This plate runs up and down a column and carries a pressing head on two side cheeks. Zero is the middle of the four guide blocks; the plate's back rests on what guides it.

**Behind:** two spacer bars, 44 wide, 260 high and 37 thick, at 80 either side. Through them go the screws for the guide blocks, whose M5 threads, 6 deep, lie 32 across by 36 high round points 90 above and below zero. Between the bars runs a fixed cover; nothing may project there.

**In front:** two cheeks, 15 thick, at 122 either side, with M6 threads in their edges at heights -105, -5 and 100.

**Also:** a scale reader behind, with M4 threads at 108 right, heights 20 and 40, to be adjusted sideways; and a cable bracket behind, held by M5 screws at 120 right, heights 78 and 125.

The head presses with up to 645 N, 320 in front of the plate. Four yearly.

The pressing force tries to tip the head: 645 N x 320 mm = 206 N m. Over the 205 mm between the outer cheek screws, and two cheeks, that is about 500 N each. The plate passes it sideways from the cheeks to the guide bars, 42 mm away. In a strip 50 wide and 20 thick this gives 21 N m / 3,333 mm³ = 6 N/mm².

So 20 mm precision plate in 6061-T6 is enough, milled to 266 x 290, which just covers bars and cheeks.

Sixteen M5 screws reach through plate and bars into the blocks. Their counterbores are 12.5 deep, so a standard 50 mm screw ends 5.5 into the 6 mm threads. The six cheek screws come from behind with sunk heads, outside the bars. The reader's M4 screws sit in 5.5 holes, which leaves more than 0.5 each way to set its gap. Two blind M5 threads in the back take the cable bracket.

The part in FreeCAD (millimetres):

```python
"""Carriage, drawn lying on its back: X is to the right as seen from the front, Y is the height, and Z points to the front. The origin is the middle of the four guide blocks, on the plate's back face."""

import FreeCAD as App
import Part
from FreeCAD import Vector

UP = Vector(0, 0, 1)
DOWN = Vector(0, 0, -1)


def corners(dx, dy, x=0, y=0):
    return [(x + i * dx / 2, y + j * dy / 2) for i in (-1, 1) for j in (-1, 1)]


def row(count, pitch):
    return [(k - (count - 1) / 2) * pitch for k in range(count)]


def at_z(points, z):
    return [(x, y, z) for x, y in points]


def placed(frame, points):
    """Points of a frame, flat or in space, in the coordinates that the frame is given in."""
    return [tuple(round(v, 4) for v in frame.multVec(Vector(*p))) for p in points]


def plan(points):
    return [p[:2] for p in points]


CLEAR = {2: 2.4, 3: 3.4, 4: 4.5, 5: 5.5, 6: 6.6, 8: 9, 10: 11, 12: 13.5}  # ISO 273 clearance holes
SINK = {2: 4.2, 3: 6.5, 4: 8, 5: 10, 6: 11, 8: 14}  # counterbores for socket heads
RAIL_20_HOLES = corners(36, 32)
BLOCK_SPAN = 180
RUNNER_SCREWS = [(x + along, y) for along in row(2, BLOCK_SPAN) for x, y in RAIL_20_HOLES]
HEAD_RAILS_X = (-80, 80)
CARRIAGE_Z = 1660
READER_X = 108
READER_Z = 1690
READER_SCREWS = [(READER_X, READER_Z + z) for z in row(2, 20)]
HEAD_TOP = 1525
CARRIAGE, CARRIAGE_T = (266, 290), 20
CHEEK_X = (-122, 122)
CHEEK_BACK_SCREWS = (30, 130, 235)
CHAIN_PLATE_SCREWS = [(120, 1738), (120, 1785)]


def holes(shape, points, d, depth, way=UP):
    """Round holes into a face that looks along way. A thread is drawn at its major diameter."""
    return shape.cut([Part.makeCylinder(d / 2, depth, Vector(*p), way * -1) for p in points])


def counterbores(shape, points, m, sink, depth, way=UP):
    shape = holes(shape, points, CLEAR[m], depth, way)
    return holes(shape, points, SINK[m], sink, way)


def pad(size, radius, z):
    """A rounded rectangle between two heights."""
    height = abs(z[1] - z[0])
    box = Part.makeBox(size[0], size[1], height, Vector(-size[0] / 2, -size[1] / 2, min(z)))
    return box.makeFillet(radius, [e for e in box.Edges if e.BoundBox.ZLength > height / 2])


CARRIAGE_SCREWS = [p for x in HEAD_RAILS_X for p in plan(placed(App.Placement(Vector(x, 0, 0), App.Rotation(UP, 90)), RUNNER_SCREWS))]
CARRIAGE_CHEEK_SCREWS = [(x, HEAD_TOP + z - CARRIAGE_Z) for x in CHEEK_X for z in CHEEK_BACK_SCREWS]
CARRIAGE_READER_SCREWS = [(x, z - CARRIAGE_Z) for x, z in READER_SCREWS]
CARRIAGE_CHAIN_SCREWS = [(x, z - CARRIAGE_Z) for x, z in CHAIN_PLATE_SCREWS]
CARRIAGE_SINK = 12.5

t = CARRIAGE_T
plate = pad(CARRIAGE, 6, (0, t))
plate = counterbores(plate, at_z(CARRIAGE_SCREWS, t), 5, CARRIAGE_SINK, t)
plate = counterbores(plate, at_z(CARRIAGE_READER_SCREWS, t), 5, 8, t)
plate = counterbores(plate, at_z(CARRIAGE_CHEEK_SCREWS, 0), 6, 7, t, DOWN)
plate = holes(plate, at_z(CARRIAGE_CHAIN_SCREWS, 0), 5, 10, DOWN)

result = plate
Part.show(result)
```
